We need a small thrust ring between a coil spring and a sliding cam. Measure inboard from the face on which the spring bears.

The spring is 47.5 mm outside, of 2.8 mm wire, and pushes with 76 to 97 N. The cam's flat face is at 3.8 mm. Both slide with the ring along a 40 mm sleeve, over 6 mm. Another spring, 51.4 mm inside, surrounds the ring.

A sheet flange, 1.5 mm thick with a 44.8 mm bore, lies against the cam and turns at road speed while the ring stands still. It must run without the spring's load. When the cam returns, though, the ring has to push this flange back with it.

The parts run in grease. Quantity: 30,000 a year.

Two levels do both jobs. A collar, 43.6 mm across, passes through the sheet flange and bears directly on the cam, so the spring's force goes past the turning part. It has 0.6 mm of clearance all round. Its end sees only 97 N / 211 mm² = 0.5 MPa.

Below it a flange, 49 mm across and 2 mm thick, seats the whole spring and stays inside the outer one. It reaches 2.1 mm behind the edge of the sheet flange, enough to push it back. The 3.8 mm total height leaves that 1.5 mm sheet 0.3 mm of play.

The plain bore is 40.4 mm, an easy slide on the sleeve. A ring with one step and upright walls suits pressing and sintering; it is hardened against rubbing.

The model, in OpenSCAD:

```openscad
// Seat ring.

$fn = 96;

SLEEVE_D = 40;
SLEEVE_PLAY = 0.2;
SEAT_COLLAR_D = 43.6;
SEAT_D = 49;
SEAT_T = 2;
FLANGE_PLAY = 0.3;
RETAINER_T = 1.5;
SEAT_H = SEAT_T + RETAINER_T + FLANGE_PLAY;

eps = 0.01;

module seat() {
    difference() {
        union() {
            cylinder(d = SEAT_D, h = SEAT_T);
            cylinder(d = SEAT_COLLAR_D, h = SEAT_H);
        }
        translate([0, 0, -eps])
            cylinder(d = SLEEVE_D + 2 * SLEEVE_PLAY, h = SEAT_H + 2 * eps);
    }
}

seat();
```
